Bridge beam of a dispensing robot; a head slides along its front. Datum: x mid-span, d forward of the rail's seat, h above the rail's centre line; mm.
- Columns: faces x±215; M6 d-10, h-31/69; 4 mm dowels d27, h-37/75.
- Rail: 20×424, centred, M5 at 60 pitch.
- NEMA 23 motor behind: x185, h33, face d-10.
- Tensioner, same face: M4 x-188/-175, h33; lug M4 x-155, h24/42; 10 mm pin x-201, travel ±3.
- Home sensor: M3 x-174, h51.5/58.5, d0; 12 mm plug passes x-151, h55.
- Carriage arms sweep forward at h-32 to -24 and h62 to 70.
- Front cover: M3 x±210, h49, d0; posts screwed from below, M3 x±210, d35.
- Rear cover lies on h79 and h-41: M3 x0/±172, d-14.5.
- Loads: 10 kg head including a 50 N tool at d171; 118 N along x.
- 300 a year.

The arms must reach out above and below the front cover, so the section is a channel open to the front. That section is the same along the full length, which suits an extrusion in 6063-T6, sawn to 430 mm, milled and anodised.

The web is 10 mm thick and gives the rail and motor their two parallel seats. The flanges are 8 mm thick and clear the arms by 1 mm. Behind the web, a ledge along each edge makes a bar of metal 16 x 19 mm, which holds the M6 threads in the ends and the rear cover's screws.

A 1.5 mm shoulder, milled in the same set-up as the seat, lines up the rail. Dowels in the flange ends fix the height and angle between the columns.

An open channel is soft in torsion. The tool's 50 N x 171 mm = 8.6 N·m turns mid-span by about 0.5 mrad, or 0.09 mm at the tool, the same on every pass.

The model, in build123d:

```python
"""Beam. Channel that opens to the front, with ledges behind for the bolts. It lies on its back: x is the brief's x, y its h and z its d, so for the holes UP means forward and FRONT means down."""

import math
from functools import cache
from build123d import *

UP = (0, 0, 1)
DOWN = (0, 0, -1)
RIGHT = (1, 0, 0)
BACK = (0, 1, 0)
FRONT = (0, -1, 0)
SIDES = (-1, 1)
PITCH = {3: 0.5, 4: 0.7, 5: 0.8, 6: 1.0}
CLEAR = {3: 3.4, 4: 4.5, 5: 5.5, 6: 6.6}
LEAD_IN = 0.5
DOWEL = {4: (10, 6), 6: (16, 10)}  # ISO 2338: length, and how much of it is pressed in
DOWEL_FIT = 0.02
STROKE = 300
STROKE_MIDDLE_Y = -117
SPAN = 430
COLUMN_D = 114
BEAM_BOLTS_Z = (395, 495)
BEAM_DOWEL_Y, BEAM_DOWELS_Z = 20, (501, 389)  # in the ends of the beam's flanges
BEAM_BOTTOM, BEAM_TOP, BEAM_FRONT, BEAM_FLANGE = 385, 505, 2, 8
LEDGE_W, LEDGE_H = 9, 16
SPACER_L = 40
BEAM_COVER_SCREW_X, BEAM_COVER_SCREWS_Z = 210, (415, 475)
BEAM_COVER_SCREWS = [(s * BEAM_COVER_SCREW_X, z) for z in BEAM_COVER_SCREWS_Z for s in SIDES]
COVER_POST = (7, 10, 27)  # for the lower screws: it stands on the flange, in front of the guide blocks' way
BACK_COVER_SCREWS_X = (-172, 0, 172)
BACK_COVER_SCREW_Y = 61.5
X_RAIL_Y, X_RAIL_Z, Y_RAIL_Z = 47, 426, 112
X_AXIS = Location(Plane((0, X_RAIL_Y, X_RAIL_Z), x_dir=RIGHT, z_dir=FRONT))
Y_AXIS = Location(Plane((0, STROKE_MIDDLE_Y, Y_RAIL_Z), x_dir=BACK, z_dir=UP))
AXES = {"y": Y_AXIS, "x": X_AXIS}
MOTOR_AT, IDLER_AT = {"y": 191, "x": 185}, {"y": -207, "x": -201}
SENSOR_SIDE = {"y": -40, "x": 55}
SEAT_T, SHOULDER_H, SHOULDER_W = 10, 1.5, 4
RAIL_PITCH = 60
RAIL_L = 424
RAIL_SCREWS = [RAIL_PITCH * k for k in range(-3, 4)]
PILOT_D = 38.1
MOTOR_HOLES = [(a * 47.14 / 2, b * 47.14 / 2) for a in SIDES for b in SIDES]  # NEMA 23
BELT_Y = 33
TENSIONER_SLOTS = (13, 26)
TENSION_TRAVEL = 6
PIN_COLLAR_D = 10
LUG_AT = 46
LUG_SCREW_Y = 9
FLAG_AT = -25
FLAG_W = 20
SENSOR_AT = FLAG_AT - STROKE / 2 - FLAG_W / 2 + 2
SENSOR_SCREWS = [(9, s * 3.5) for s in SIDES]
SENSOR_LEAD_AT = 32
SENSOR_LEAD_D = 12
BEAM_COVER_Y = X_RAIL_Y - SPACER_L
COVER_POSTS = [(s * BEAM_COVER_SCREW_X, BEAM_COVER_Y + COVER_POST[1] / 2) for s in SIDES]


def at(point, way=UP, turn=0):
    """A place whose z axis points along way."""
    return Location(Plane(point, x_dir=BACK if abs(way[0]) > 0.9 else RIGHT, z_dir=way)) * Rot(0, 0, turn)


def outline(corners):
    """A face from its corners (x, y), or (x, y, radius) where they are rounded."""
    spots, ends = [Vector(*c[:2]) for c in corners], []
    for k, corner in enumerate(corners):
        here, r = spots[k], corner[2] if len(corner) > 2 else 0
        a, b = (spots[k - 1] - here).normalized(), (spots[(k + 1) % len(spots)] - here).normalized()
        half = math.radians(a.get_angle(b)) / 2
        ends.append([here + a * (r / math.tan(half)), here + (a + b).normalized() * (r / math.sin(half) - r), here + b * (r / math.tan(half))] if r else [here])
    edges = []
    for end, following in zip(ends, ends[1:] + ends[:1]):
        edges += [Edge.make_three_point_arc(*end)] if len(end) > 1 else []
        edges += [Edge.make_line(end[-1], following[0])] if (end[-1] - following[0]).length > 1e-6 else []
    return Face(Wire(edges))


def oblong(x0, x1, y0, y1, r=0):
    return outline([(x0, y0, r), (x1, y0, r), (x1, y1, r), (x0, y1, r)])


def block(x0, x1, y0, y1, z0, z1, mode=Mode.ADD):
    with Locations(((x0 + x1) / 2, (y0 + y1) / 2, (z0 + z1) / 2)):
        Box(abs(x1 - x0), abs(y1 - y0), abs(z1 - z0), mode=mode)


@cache
def turned(*rows):
    """A round body about z from rows (diameter, z)."""
    return Solid.revolve(Plane.XZ * outline([(d / 2, z) for d, z in rows]), 360, Axis.Z)


def sunk(points, way, *rows):
    """Holes that open toward way at the points, from rows (diameter, depth)."""
    with Locations(*[at(p, way) for p in points]):
        add(turned((0, 0), *[(d, -depth) for d, depth in rows], (0, -rows[-1][1])), mode=Mode.SUBTRACT)


def drilled(points, way, d, depth):
    sunk(points, way, (d, 0), (d, depth))


def bored(points, way, d, depth):
    """A seat with its lead-in."""
    sunk(points, way, (d + 2 * LEAD_IN, 0), (d, LEAD_IN), (d, depth))


def tapped(points, way, m, depth):
    """Blind threads, drilled three pitches deeper. A thread that goes through is drilled(m)."""
    core = m - PITCH[m]
    sunk(points, way, (m, 0), (m, depth), (core, depth), (core, depth + 3 * PITCH[m]))


def reamed(points, way, d, depth):
    sunk(points, way, (d + 0.6, 0), (d, 0.3), (d, depth))


def dowel_seats(points, way, d):
    reamed(points, way, d - DOWEL_FIT, DOWEL[d][1])


def idler_slot(axis):
    reach, half = (PIN_COLLAR_D + 1 + TENSION_TRAVEL) / 2, (PIN_COLLAR_D + 1) / 2
    return Pos(IDLER_AT[axis], BELT_Y, -SEAT_T) * oblong(-reach, reach, -half, half, half)


def drive_seats(axis):
    """What a belt axis needs in its wall: rail, motor, tensioner, lug and home sensor."""
    motor, idler, side = MOTOR_AT[axis], IDLER_AT[axis], SENSOR_SIDE[axis]
    threads = [(motor + x, BELT_Y + y) for x, y in MOTOR_HOLES] + [(idler + x, BELT_Y) for x in TENSIONER_SLOTS]
    threads += [(idler + LUG_AT, BELT_Y + s * LUG_SCREW_Y) for s in SIDES]
    through = SEAT_T + SHOULDER_H
    with Locations(AXES[axis] if axis == "y" else Location()):
        drilled([(x, 0, 0) for x in RAIL_SCREWS], UP, 5, SEAT_T + 3)
        bored([(motor, BELT_Y, -SEAT_T)], DOWN, PILOT_D + 0.05, through)
        drilled([(*p, -SEAT_T) for p in threads], DOWN, 4, through)
        drilled([(SENSOR_AT + x, side + y, 0) for x, y in SENSOR_SCREWS], UP, 3, SEAT_T + 3)
        drilled([(SENSOR_AT + SENSOR_LEAD_AT, side, 0)], UP, SENSOR_LEAD_D, SEAT_T + 3)
        add(Solid.extrude(idler_slot(axis), (0, 0, through)), mode=Mode.SUBTRACT)


low, high, front, ledge = BEAM_BOTTOM - X_RAIL_Z, BEAM_TOP - X_RAIL_Z, X_RAIL_Y - BEAM_FRONT, -SEAT_T - LEDGE_W
with BuildPart() as beam:
    with BuildSketch(Plane.YZ):
        inside = [(high - BEAM_FLANGE, front, 1), (high - BEAM_FLANGE, 0, 3), (low + BEAM_FLANGE, 0, 3), (low + BEAM_FLANGE, front, 1)]
        behind = [(low, ledge, 1), (low + LEDGE_H, ledge, 1), (low + LEDGE_H, -SEAT_T, 1), (high - LEDGE_H, -SEAT_T, 1), (high - LEDGE_H, ledge, 1), (high, ledge, 1)]
        add(outline([(high, front, 1), *inside, (low, front, 1), *behind]))
    extrude(amount=SPAN / 2, both=True)
    block(-RAIL_L / 2, RAIL_L / 2, -10 - SHOULDER_W, -10, 0, SHOULDER_H)
    drive_seats("x")
    drilled([(x, z - X_RAIL_Z, 0) for x, z in BEAM_COVER_SCREWS[2:]], UP, 3, SEAT_T)
    drilled([(x, low, X_RAIL_Y - y) for x, y in COVER_POSTS], FRONT, CLEAR[3], BEAM_FLANGE)
    for s, y in zip(SIDES, (low, high)):
        tapped([(s * SPAN / 2, z - X_RAIL_Z, X_RAIL_Y - COLUMN_D / 2) for z in BEAM_BOLTS_Z], (s, 0, 0), 6, 16)
        dowel_seats([(s * SPAN / 2, z - X_RAIL_Z, X_RAIL_Y - BEAM_DOWEL_Y) for z in BEAM_DOWELS_Z], (s, 0, 0), 4)
        tapped([(x, y, X_RAIL_Y - BACK_COVER_SCREW_Y) for x in BACK_COVER_SCREWS_X], (0, s, 0), 3, 7)

result = beam.part
```
